A tracked robot rolls on eight wheels, each a pair of identical discs, one at either end of a turning axle. We need 1,920 discs a year.

Measure from the wheel's middle plane. The axle is 20.01 across. Its bearing's inner ring ends at 18, and the axle at 45.5. The bearing sits in a hub whose mouth is 37 across at its narrowest and ends at 22; the hub itself is 52 across. A cap, 60 across, is bolted to the axle's end. It must clamp the disc against the bearing and drive it through four M5 screws on a 46 circle.

The track's inner face runs 57 from the axle's centre. Its guide horns are 18 high, lie between 12 and 28 from the middle plane, and must pass inside the disc with about 2 of play. A hard bump puts about 3 kN on a wheel, half on each disc. Grit, mud and water are constant.

The disc carries 1.5 kN on rubber and guides the horns with its inner face. I turn it from 6061-T6 and hard anodise it against grit.

The rim is 114 mm across and runs from 30 to 56 mm off the middle plane. That leaves 2 mm beside the horns and, between the chamfers, 21 mm of flat tread.

The 20.07 mm bore slides onto the axle. A small boss, 25 mm across, touches only the bearing's inner ring. Behind it a 36 mm collar enters the hub's mouth by 1.7 mm and shields the bearing's seal from mud.

The outer face is recessed to a floor at 46 mm, where the cap sits. The axle ends 0.5 mm short of that floor, so the cap pulls on the disc and not on the axle. Under the floor the web is 16 mm thick, enough for the four M5 threads.

The part in build123d (millimetres):

```python
"""Road wheel. z = 0 is the boss's face on the bearing, 18 from the wheel's middle plane, and z points outward."""

from math import atan2, cos, degrees, radians, sin, tan
from build123d import *

RIM_SPAN = (30, 56)
WHEEL_R = 57
WHEEL_BEARING = (20, 42, 12)
HUB_SHOULDER = 37
AXLE_COLLAR = (25, 12)
BEARING_END = AXLE_COLLAR[1] / 2 + WHEEL_BEARING[2]
DISC_FLOOR = 28
WHEEL_CAP_D, WHEEL_CAP_PCD, RIM_BORE, RIM_STEP = 60, 46, 94, 2


def polar(origin, length, angle):
    return origin[0] + length * cos(radians(angle)), origin[1] + length * sin(radians(angle))


def bearing_to(a, b):
    return degrees(atan2(b[1] - a[1], b[0] - a[0]))


def circle_of(diameter, count, start=0):
    return [polar((0, 0), diameter / 2, start + 360 * k / count) for k in range(count)]


def outline(corners):
    """A face through corners (x, y) or (x, y, radius)."""
    marks = []
    for k, corner in enumerate(corners):
        here = Vector(corner[:2])
        back, ahead = ((Vector(corners[(k + step) % len(corners)][:2]) - here).normalized() for step in (-1, 1))
        if len(corner) < 3 or not corner[2]:
            marks.append([here])
            continue
        half = radians(back.get_angle(ahead)) / 2
        run, rise = corner[2] / tan(half), corner[2] / sin(half) - corner[2]
        marks.append([here + back * run, here + (back + ahead).normalized() * rise, here + ahead * run])
    edges = []
    for this, following in zip(marks, marks[1:] + marks[:1]):
        if len(this) == 3:
            edges.append(Edge.make_three_point_arc(*this))
        if (this[-1] - following[0]).length > 1e-6:
            edges.append(Edge.make_line(this[-1], following[0]))
    face = Face(Wire(edges))
    return face if face.normal_at().Z > 0 else -face


def chamfered(profile):
    """A turned profile of (diameter, z) or (diameter, z, chamfer) as plain (radius, z) points."""
    points, out = [(p[0] / 2, p[1]) for p in profile], []
    for k, point in enumerate(points):
        ends = (points[k - 1], points[(k + 1) % len(points)])
        out += [polar(point, profile[k][2], bearing_to(point, end)) for end in ends] if len(profile[k]) > 2 else [point]
    return out


def half_section(profile):
    return Plane.XZ * outline(chamfered(profile))


DISC_BORE = WHEEL_BEARING[0] + 0.07
WHEEL_CAP_SCREWS = circle_of(WHEEL_CAP_PCD, 4, 45)
RIM_IN, RIM_OUT = (span - BEARING_END for span in RIM_SPAN)
DISC_BOSS = [(DISC_BORE, 0, 0.5), (25, 0), (25, 2.3), (HUB_SHOULDER - 1, 2.3), (HUB_SHOULDER - 1, RIM_IN)]  # it runs in the hub's mouth and shields the bearing's seal
ROAD_WHEEL = [*DISC_BOSS, (2 * WHEEL_R, RIM_IN, 2), (2 * WHEEL_R, RIM_OUT, 3), (RIM_BORE, RIM_OUT), (RIM_BORE - 2 * RIM_STEP, RIM_OUT - RIM_STEP),
              (70, RIM_OUT - RIM_STEP), (WHEEL_CAP_D + 2, DISC_FLOOR), (DISC_BORE, DISC_FLOOR)]
profile = ROAD_WHEEL
hole = 5

with BuildPart() as piece:
    revolve(half_section(profile), Axis.Z)
    with Locations(*WHEEL_CAP_SCREWS):
        Hole(hole / 2)

result = piece.part
```
